The middle of a micro quadcopter joins four carbon tubes, 3 x 3 mm ±0.05 with a 2 mm bore, set at 45° to the cell's length with their axes 31.25 mm above the floor and their inner ends 6 mm from the centre; each lets out two 0.8 mm leads with a 4.8 x 4.2 x 3.2 mm plug, and must go in and out unglued with the plug on. Under the tubes it holds a 7.5 x 18 x 55 mm cell, slid in from one end at 3 to 12 N and at least 15 mm off the floor, and on top a flight board on a 27 mm square with 1.5 x 4 mm tapping screws. It bears 22 N for a moment down through the cell's support, 16 mm off centre, 641 N mm of bending from a tube, and a 20 N fingertip pushing the cell home; 100,000 are needed a year.

Four tube sockets would normally need four slides. I mould the frame in ABS with a straight pull instead: windows alternate above and below each tube, and the mould halves shut on 3° slopes between them.

Each socket holds 27.2 mm of tube, which turns 641 N mm into a couple of about 35 N. Seats 2.96 mm high locate the tube, and low crush ribs absorb its tolerance. A 1.1 mm slot in the floor passes the leads one by one, so the plug stays on.

The cell lies on two floor bars under the cross. Ribs leave it 7.5 mm of height at one bar and 7.2 at the other, and that squeeze grips it. A looped tab, 2.7 mm thick at its root, stops it; a fingertip pressed into the tab's 8 mm window starts it out again. The lead notches at the hub have rounded roofs, since a landing stretches the arm's wall there. It also stretches the wall at the two shallow notches farther out, whose corners are still drawn square: round them to 0.4 mm before the mould is cut. Facing pins nip each pair of leads just above the cell's level. Four posts with 1.2 mm pilots take the board's screws.

The model, in CadQuery:

```python
"""Centre frame."""

import math
import cadquery as cq

ARM_ANGLES = (135, 45, -45, -135)
DRAFT, SHUT_OFF = 0.7, 3  # degrees on walls, and where the mould's halves slide shut on each other
GRIP = 0.04  # interference of the plain seats that locate the boom
SEAT_PLAY, CRUSH, CRUSH_RIB = 0.1, 0.2, 0.7  # crush ribs take up the scatter of a pressed part: play beside them, interference, rib width
LEAD_IN = 0.3
ROOT_RADIUS = 0.4  # inside corners of the mouldings
BOOM = 3
BOOM_Z = 31.25
BOOM_START = 6
BOOM_RIB_Y = 1.1  # crush ribs bear over the tube's walls, beside its bore
BOOM_SEAT, BOOM_ROOM = BOOM - GRIP, BOOM + SEAT_PLAY
LEAD_D = 0.8
CELL_THICK = 7.5
CELL_SQUEEZE = 0.3  # taken up by its pouch and the rear floor bar, which presses it against cross and rail; it slides at 4 to 10 N
FRAME_TOP = 34
FRAME_PARTING = 33
FRAME_HALF = 25
FRAME_WALL = 1.1  # the cage's sides too; 0.8 would be too thin to fill in ABS
RAIL_Y, RAIL_WALL, RAIL_BOTTOM = 24.2, 1.2, 28.7
ARM_LENGTH, ARM_WIDTH, ARM_BOTTOM = 33.2, 5.6, 27
ARM_WEB_RADIUS, ARM_CORNER_RADIUS = 4.5, 2
LUG_LENGTH, LUG_HEIGHT = 1.2, 0.5
TOP_WINDOWS = ((2.8, 8.3), (11, 17.3), (21.3, 28.5))
WINDOW_WIDTH = 3.4
UNDERSIDE_WIDTH, BRIDGE, WIRE_WAY = 3.3, 1.2, 2
STOP_DEPTH = 0.95
LEAD_SLOT = 1.1  # along each socket's floor, so that a boom goes in and out with its plug on
NOTCH_TOP = ARM_BOTTOM + 1
HUB_NOTCH = (2.8, 4.3)  # the straight part of its roof, along the arm
CHUTE_ROOF, CHUTE_RADIUS = ((0.95, 31.6), (1.7, 29.3), (2.5, 28.3)), 1.2  # over the dipping leads: across the arm and up; the radius of its outer end
SCOOP_ROOF, SCOOP_RADIUS = ((0, 28.95), (6, NOTCH_TOP)), 10  # through the arm's wall, which a landing stretches here, so it runs out gently
ARM_NOTCH_X, ARM_NOTCH = 15.5, 3.6  # its middle and length along the arm
CLIP_OFFSET = 0.5  # the clip's place along its side wall or rib, from the middle
CLIP_PIN, CLIP_NIP, CLIP_CHAMFER = 0.95, 0.2, 0.2  # two pins face each other and nip the pair
CENTRE_HOLE = 2.8
CORNER_Y = 13.6
RIB_Y = 10
POST_PITCH, POST_D, POST_HEIGHT = 27, 3.1, 2
POST_PILOT = 1.2  # for the builder's 1.5 x 4 tapping screws
CAGE_HALF, CAGE_BOTTOM, CAGE_FLOOR = 10, 17.9, 19.1
CAGE_BAR = (16.2, 21.6)
CAGE_RIB_X, CAGE_RIB = 12.8, 1.5
PAD_X, PAD_D, PAD_INSET = 7, 2.2, 0.4
CELL_RIB_X, CELL_RIB, CELL_RIB_RAMP = 2.5, 1.5, 1.9
TAB_WIDTH, TAB_TOP, TAB_BOTTOM, TAB_REACH, TAB_RADIUS, TAB_LEAN = 12.7, 31.4, 21.6, 32.2, 5.5, 0.7
TAB_WALL, TAB_TIP = TAB_TOP - RAIL_BOTTOM, 1.5  # thickness at root and knee, and at the tip
TAB_WINDOW_WIDTH, TAB_WINDOW_Y, TAB_WINDOW_BOTTOM, TAB_WINDOW_RADIUS = 8, 26.4, 24.3, 1.5


def slope(length, angle=DRAFT):
    return length * math.tan(math.radians(angle))


def outline(*corners):
    """A sketch through (x, y) or (x, y, corner radius)."""
    points = [c[:2] for c in corners]
    sketch = cq.Sketch().polygon(points + points[:1])
    for x, y, radius in (c for c in corners if len(c) == 3):
        sketch = sketch.vertices(cq.selectors.NearestToPointSelector((x, y, 0))).fillet(radius).reset()
    return sketch


def level(z):
    return cq.Workplane("XY", origin=(0, 0, z))


def block(low, high):
    """A block with flat, leaning sides between two levels, each (z, x0, x1, y0, y1)."""
    (za, xa0, xa1, ya0, ya1), (zb, xb0, xb1, yb0, yb1) = low, high
    along = cq.Workplane("XZ").polyline([(xa0, za), (xa1, za), (xb1, zb), (xb0, zb)]).close().extrude(2 * FRAME_HALF, both=True)
    across = cq.Workplane("YZ").polyline([(ya0, za), (ya1, za), (yb1, zb), (yb0, zb)]).close().extrude(2 * FRAME_HALF, both=True)
    return along.intersect(across)


def drafted(z, x0, x1, y0, y1, height, angle=DRAFT):
    """A block up or down from a rectangle at z; it narrows on all sides, or widens if the angle is negative."""
    inset = slope(abs(height), angle)
    return block((z, x0, x1, y0, y1), (z + height, x0 + inset, x1 - inset, y0 + inset, y1 - inset))


def turned(shape, angle):
    return shape.rotate((0, 0, 0), (0, 0, 1), angle)


def bottom_windows():
    return [(a[1], b[0]) for a, b in zip(TOP_WINDOWS, (*TOP_WINDOWS[1:], (ARM_LENGTH + 1,)))]


def socket_stretch(start, end, way):
    """Floor and roof of a stretch of the boom's seat, drafted upward (1) or downward (-1); its ends lean, so that the mould's halves shut on a slope."""
    half, side, lean, flare = BOOM_SEAT / 2, BOOM_ROOM / 2, way * slope(BOOM_SEAT, SHUT_OFF), way * slope(BOOM_SEAT) / 2
    return [(BOOM_Z - half, start + lean, end - lean, flare - side, side - flare), (BOOM_Z + half, start, end, -side - flare, side + flare)]


def seat_ribs(start, end, way):
    """Two low crush ribs, ramped all round, on a stretch of the seat's floor (1) or roof (-1)."""
    half = CRUSH_RIB / 2
    ribs = cq.Workplane()
    for y in (-BOOM_RIB_Y, BOOM_RIB_Y):
        ribs = ribs.union(drafted(BOOM_Z - way * BOOM_SEAT / 2, start + 2 * LEAD_IN, end - 2 * LEAD_IN, y - half, y + half, way * (CRUSH - GRIP) / 2, 70))
    return ribs


def frame_top_pockets():
    """The windows over one boom, down to its seat; the innermost has a sunk floor, whose edge is the boom's stop."""
    roof = BOOM_Z + BOOM_SEAT / 2
    pockets = cq.Workplane()
    for start, end in TOP_WINDOWS:
        pockets = (
            pockets.union(drafted(roof, start, end, -WINDOW_WIDTH / 2, WINDOW_WIDTH / 2, FRAME_TOP - roof, -SHUT_OFF))
            .union(block(*socket_stretch(max(start, BOOM_START), end, 1)))
            .cut(seat_ribs(max(start, BOOM_START), end, 1))
        )
    # crush ribs beside the boom
    places = [(sum(window) / 2, side * (BOOM - CRUSH + CRUSH_RIB) / 2) for window in TOP_WINDOWS[1:] for side in (1, -1)]
    return pockets.cut(level(roof).pushPoints(places).circle(CRUSH_RIB / 2).extrude(-BOOM_SEAT))


def hub_notch_section(y, roof, radius):
    """The leads' way out of the arm, from the side, at y from the arm's middle; both ends of its roof are round."""
    (start, end), low = HUB_NOTCH, ARM_BOTTOM - SCOOP_RADIUS
    section = outline((start, low), (end + radius, low), (end + radius, roof, radius), (start, roof, ROOT_RADIUS))
    return section.moved(cq.Location((0, 0, -y)))


def frame_bottom_pockets():
    """The windows under one boom, the slot and the way out for its leads, and the socket's lead-in."""
    floor, low = BOOM_Z - BOOM_SEAT / 2, ARM_BOTTOM - LUG_HEIGHT
    hub, half, stop = TOP_WINDOWS[0][0], BOOM_SEAT / 2, BOOM_Z + BOOM_SEAT / 2 - STOP_DEPTH
    pockets = cq.Workplane()
    for start, end in bottom_windows():
        seat = socket_stretch(start, end, -1)
        pockets = (
            pockets.union(block(*seat))
            .union(drafted(*seat[0], low - floor, -SHUT_OFF))
            .cut(seat_ribs(start, min(end, ARM_LENGTH), -1))
        )
    pockets = pockets.union(drafted(floor, hub + 2 * LEAD_IN, ARM_LENGTH, -LEAD_SLOT / 2, LEAD_SLOT / 2, low - floor, -SHUT_OFF))
    for roof, radius in ((CHUTE_ROOF, CHUTE_RADIUS), (SCOOP_ROOF, SCOOP_RADIUS)):
        sections = [hub_notch_section(y, z, radius) for y, z in roof]
        pockets = pockets.union(cq.Workplane("XZ").placeSketch(*sections).loft(ruled=True))
    pockets = pockets.union(drafted(stop, hub, BOOM_START + slope(STOP_DEPTH, SHUT_OFF), -WIRE_WAY / 2, WIRE_WAY / 2, low - stop, -SHUT_OFF))
    for start, end, width in ((hub + LEAD_IN, TOP_WINDOWS[1][0], WIRE_WAY), (TOP_WINDOWS[0][1] + BRIDGE, ARM_LENGTH + 1, UNDERSIDE_WIDTH)):
        pockets = pockets.union(drafted(floor - BRIDGE, start, end, -width / 2, width / 2, low - floor + BRIDGE, -SHUT_OFF))
    lead_in = [
        outline((-size, low), (size, low), (size, BOOM_Z + size), (-size, BOOM_Z + size)).moved(cq.Location((0, 0, ARM_LENGTH + k * LEAD_IN)))
        for k, size in ((-1.5, half - LEAD_IN / 2), (0.5, half + 1.5 * LEAD_IN))
    ]
    return pockets.union(cq.Workplane("YZ").placeSketch(*lead_in).loft(ruled=True))


def frame_corner_pocket():
    inner, edge = FRAME_HALF - FRAME_WALL, ARM_WIDTH / math.sqrt(2)
    y = CORNER_Y + FRAME_WALL
    return (
        level(FRAME_TOP)
        .polyline([(y + edge, y), (inner, y), (inner, inner - edge)])
        .close()
        .extrude(RAIL_BOTTOM + FRAME_WALL - FRAME_TOP, taper=DRAFT)
    )


def hoop_section(half, z):
    """A section through a hoop of the cage; its edges lean, because the mould's halves shut along them."""
    x, flare = half - slope(FRAME_PARTING - z), slope(z - CAGE_FLOOR, SHUT_OFF)
    return (z, -x, x, CAGE_BAR[0] - flare, CAGE_BAR[1] + flare)


def cage_room():
    """What the cell passes through, over one floor bar."""
    return block(*[hoop_section(CAGE_HALF - FRAME_WALL / 2, z) for z in (CAGE_FLOOR, FRAME_PARTING)])


def cell_rib(side, squeeze):
    """A rib across the front (-1) or rear (1) floor bar, from the side; the cell rides up its ramp."""
    (near, far), top = CAGE_BAR, ARM_BOTTOM - CELL_THICK + squeeze
    return outline((side * near, CAGE_FLOOR), (side * far, CAGE_FLOOR), (side * (far - CELL_RIB_RAMP), top, 1), (side * (near + CELL_RIB_RAMP), top, 1))


def clip_point(out, across):
    """In an arm's own axes, a point measured square to the side wall or rib on its left: out from the centre, and across the leads."""
    return ((out - across) / math.sqrt(2), (out + across) / math.sqrt(2))


def clip_pins():
    """Where two pins hang under the side wall or rib beside an arm, one on each side of the pair."""
    half = LEAD_D + (CLIP_PIN - CLIP_NIP) / 2
    return [clip_point(CAGE_HALF, CLIP_OFFSET + side * half) for side in (1, -1)]


def tab_bounds():
    half = TAB_WIDTH / 2 + slope(FRAME_PARTING - TAB_TOP, SHUT_OFF)
    return drafted(FRAME_PARTING, -half, half, -TAB_REACH - 4, 0, TAB_BOTTOM - FRAME_PARTING, SHUT_OFF)


def tab_line(depth):
    """The tab's side view, from its outer face (0) to its inner face (1): root, knee and tip as (y, z)."""
    inset = depth * TAB_WALL
    return ((-RAIL_Y, TAB_TOP - inset), (-TAB_REACH + TAB_LEAN + inset, TAB_TOP - inset, TAB_RADIUS - inset), (-TAB_REACH + depth * TAB_TIP, TAB_BOTTOM))


def tab_window():
    half, flare = TAB_WINDOW_WIDTH / 2, slope(FRAME_PARTING - TAB_WINDOW_BOTTOM, 1)
    section = outline((-half, TAB_WINDOW_BOTTOM, TAB_WINDOW_RADIUS), (half, TAB_WINDOW_BOTTOM, TAB_WINDOW_RADIUS), (half + flare, FRAME_PARTING), (-half - flare, FRAME_PARTING))
    plan = outline((-half - 1, -TAB_REACH - 1), (half + 1, -TAB_REACH - 1), (half + 1, -TAB_WINDOW_Y, TAB_WINDOW_RADIUS + 1), (-half - 1, -TAB_WINDOW_Y, TAB_WINDOW_RADIUS + 1))
    window = cq.Workplane("XZ", origin=(0, -TAB_WINDOW_Y, 0)).placeSketch(section).extrude(TAB_REACH + 1 - TAB_WINDOW_Y)
    return window.intersect(level(TAB_BOTTOM).placeSketch(plan).extrude(FRAME_TOP - TAB_BOTTOM))


def frame_tab():
    """The loop that stops the cell; a finger pushes the cell out through it."""
    tab = cq.Workplane("YZ").placeSketch(outline(*tab_line(0), *tab_line(1)[::-1])).extrude(TAB_WIDTH, both=True)
    return tab.intersect(tab_bounds()).cut(tab_window())


def four_corners(shape):
    return shape.mirror("YZ", union=True).mirror("XZ", union=True)


def frame_cross():
    root = ARM_WIDTH / math.sqrt(2)
    far, near = (ARM_LENGTH + ARM_WIDTH / 2) / math.sqrt(2), (ARM_LENGTH - ARM_WIDTH / 2) / math.sqrt(2)
    return outline(
        (root, 0, ARM_WEB_RADIUS), (far, near), (near, far),
        (0, root, ARM_CORNER_RADIUS), (-near, far), (-far, near),
        (-root, 0, ARM_WEB_RADIUS), (-far, -near), (-near, -far),
        (0, -root, ARM_CORNER_RADIUS), (near, -far), (far, -near),
    )


def frame_post_pins():
    """The posts' pilot holes, through to the boom's seat."""
    roof = BOOM_Z + BOOM_SEAT / 2
    return level(roof).rarray(POST_PITCH, POST_PITCH, 2, 2).circle(POST_PILOT / 2).extrude(FRAME_TOP + POST_HEIGHT - roof)


def frame_centre_pin():
    height = FRAME_TOP - ARM_BOTTOM
    return level(ARM_BOTTOM).circle(CENTRE_HOLE / 2 + slope(height)).extrude(height, taper=DRAFT)


wall = FRAME_WALL / 2
arm_edge = (ARM_WIDTH - FRAME_WALL) / math.sqrt(2)
rail_end = RAIL_Y - arm_edge + RAIL_WALL / 2
corner = [(CORNER_Y + arm_edge, CORNER_Y), (FRAME_HALF, CORNER_Y), (FRAME_HALF, FRAME_HALF - arm_edge)]
walls = [*[((-rail_end, rail_end, y - RAIL_WALL / 2, y + RAIL_WALL / 2), bottom) for y, bottom in ((-RAIL_Y, RAIL_BOTTOM), (RAIL_Y, ARM_BOTTOM))],
         *[((x - wall, x + wall, -RAIL_Y, RAIL_Y), NOTCH_TOP) for x in (-CAGE_HALF, CAGE_HALF)]]

# battery cage: two hoops, each with a rib on both legs and two ejector pads
frame = block(*[hoop_section(CAGE_HALF + wall, z) for z in (CAGE_BOTTOM, FRAME_PARTING)])
for x0, x1 in ((CAGE_HALF, CAGE_RIB_X), (-CAGE_RIB_X, -CAGE_HALF)):
    frame = frame.union(drafted(FRAME_PARTING, x0, x1, CAGE_BAR[0], CAGE_BAR[0] + CAGE_RIB, CAGE_BOTTOM - FRAME_PARTING))
frame = frame.cut(cage_room())
pads = level(CAGE_BOTTOM).pushPoints([(x, CAGE_BAR[0] + PAD_INSET) for x in (-PAD_X, PAD_X)]).circle(PAD_D / 2).extrude(CAGE_FLOOR - CAGE_BOTTOM)
frame = frame.union(pads).mirror("XZ", union=True)

# ramped ribs: the front ones carry the cell, the rear ones grip it
for x in (-CELL_RIB_X, CELL_RIB_X):
    for rib in (cell_rib(-1, 0), cell_rib(1, CELL_SQUEEZE)):
        frame = frame.union(cq.Workplane("YZ", origin=(x, 0, 0)).placeSketch(rib).extrude(CELL_RIB / 2, both=True))

# cross, rails, side walls and corner boxes
for end in (ARM_BOTTOM, FRAME_TOP):
    frame = frame.union(level(FRAME_PARTING).placeSketch(frame_cross()).extrude(end - FRAME_PARTING, taper=DRAFT))
for plan, bottom in walls:
    for end in (bottom, FRAME_TOP):
        frame = frame.union(drafted(FRAME_PARTING, *plan, end - FRAME_PARTING))
for end in (RAIL_BOTTOM, FRAME_TOP):
    frame = frame.union(four_corners(level(FRAME_PARTING).polyline(corner).close().extrude(end - FRAME_PARTING, taper=DRAFT)))
for y in (-RIB_Y, RIB_Y):
    frame = frame.union(drafted(FRAME_PARTING, -RIB_Y + wall, RIB_Y - wall, y - wall, y + wall, NOTCH_TOP - FRAME_PARTING))
lug_half, lug_end = ARM_WIDTH / 2 - slope(FRAME_PARTING - ARM_BOTTOM), ARM_LENGTH - slope(FRAME_PARTING - ARM_BOTTOM)
lug = drafted(ARM_BOTTOM, lug_end - LUG_LENGTH, lug_end, -lug_half, lug_half, -LUG_HEIGHT, 0)
for angle in ARM_ANGLES:
    frame = frame.union(turned(lug, angle))
frame = frame.union(frame_tab())

# boom sockets
top_pockets, bottom_pockets = frame_top_pockets(), frame_bottom_pockets()
for angle in ARM_ANGLES:
    frame = frame.cut(turned(top_pockets, angle)).cut(turned(bottom_pockets, angle))
frame = frame.cut(four_corners(frame_corner_pocket()))

# the leads pass above the cell: a clip for each pair, and a notch where the front and rear pairs cross under their arms
clip = (
    level(ARM_BOTTOM)
    .pushPoints(clip_pins())
    .circle(CLIP_PIN / 2)
    .extrude(NOTCH_TOP - ARM_BOTTOM)
    .faces("<Z")
    .edges()
    .chamfer(CLIP_CHAMFER)
)
for angle in ARM_ANGLES:
    frame = frame.union(turned(clip, angle))
notch = drafted(NOTCH_TOP, ARM_NOTCH_X - ARM_NOTCH / 2, ARM_NOTCH_X + ARM_NOTCH / 2, 0, ARM_WIDTH, ARM_BOTTOM - NOTCH_TOP, -SHUT_OFF)
for angle in ARM_ANGLES[1::2]:
    frame = frame.cut(turned(notch, angle))

# posts for the builder's flight board, and the centre hole
frame = frame.union(level(FRAME_TOP).rarray(POST_PITCH, POST_PITCH, 2, 2).circle(POST_D / 2).extrude(POST_HEIGHT))
frame = frame.cut(frame_post_pins()).cut(frame_centre_pin())

result = frame
```
